- Limits how far an air cylinder pushes the pad of a label applicator.
- Sits on an 8 mm hardened guide rod, which is the datum axis, and travels with it. The user sets its place anywhere along 41 mm with one hex key.
- At the end of the stroke it meets a flat lever face, square to the rod, with a 9 mm hole round it. A rubber ring of 14 mm outside diameter and 2 mm thickness, glued to this part, softens the blow.
- Load: 35 N along the rod at every stroke, 20 times a minute. It must not creep.
- The rod's surface mustn't be marked, since it runs in a ball bush.
- 200 a year.

A set screw could mark the rod and spoil the ball bush, so the stop is a slit clamp that grips all round. It is milled from 6061-T6, softer than the rod, and anodised.

The body is 16 mm across, which leaves 4 mm of wall round the 8 mm bore and a full seat for the 14 mm rubber ring. It is 8 mm thick, as long as the rod is wide, so it sits square.

Below the bore a 2 mm slit runs out through a tail that ends 12 mm from the axis. An M3 screw crosses it 8 mm from the axis: a 3.4 mm hole on one side, and 7 mm of thread on the other. A modest 500 N in that screw, with a friction of 0.1 on both halves, holds at least 2 x 0.1 x 500 = 100 N, nearly three times the load.

The bore has a 0.4 mm lead-in on the buffer side.

The part in build123d (millimetres):

```python
"""Stroke stop. A slit clamp on the guide rod, which is its origin."""

from build123d import *

DOWN = (Align.CENTER, Align.CENTER, Align.MAX)
PX = (1, 0, 0)
NX = (-1, 0, 0)
PY = (0, 1, 0)
PZ = (0, 0, 1)
CLEAR = {2: 2.4, 3: 3.4, 4: 4.5, 5: 5.5}
LEAD_IN = 0.4
SLIT = 2
ROD_D = 8
STOPPER_W = 16
STOPPER_T = 8
STOPPER_TAIL = -12
STOPPER_SCREW = -8


def at(point, z=PZ, x=None):
    """A place whose z axis points along z."""
    return Location(Plane(point, x_dir=x or (PY if abs(z[0]) > 0.9 else PX), z_dir=z))


def holes(places, d, depth, sink=None, bore=None):
    """Feature: holes that go down from each place, with a countersink's diameter or a counterbore's diameter and depth."""
    with Locations(*places):
        Cylinder(d / 2, depth, align=DOWN, mode=Mode.SUBTRACT)
        if sink:
            Cone(d / 2, sink / 2, (sink - d) / 2, align=DOWN, mode=Mode.SUBTRACT)
        if bore:
            Cylinder(bore[0] / 2, bore[1], align=DOWN, mode=Mode.SUBTRACT)


with BuildPart() as stop:
    with BuildSketch():
        Circle(STOPPER_W / 2)
        Rectangle(STOPPER_W, -STOPPER_TAIL, align=(Align.CENTER, Align.MAX))
        Rectangle(SLIT, -STOPPER_TAIL, align=(Align.CENTER, Align.MAX), mode=Mode.SUBTRACT)
    extrude(amount=STOPPER_T)
    holes([at((0, 0, STOPPER_T))], ROD_D, STOPPER_T, sink=ROD_D + 2 * LEAD_IN)
    holes([at((-STOPPER_W / 2, STOPPER_SCREW, STOPPER_T / 2), NX)], 3, STOPPER_W / 2)
    holes([at((STOPPER_W / 2, STOPPER_SCREW, STOPPER_T / 2), PX)], CLEAR[3], STOPPER_W / 2)

result = stop.part
```
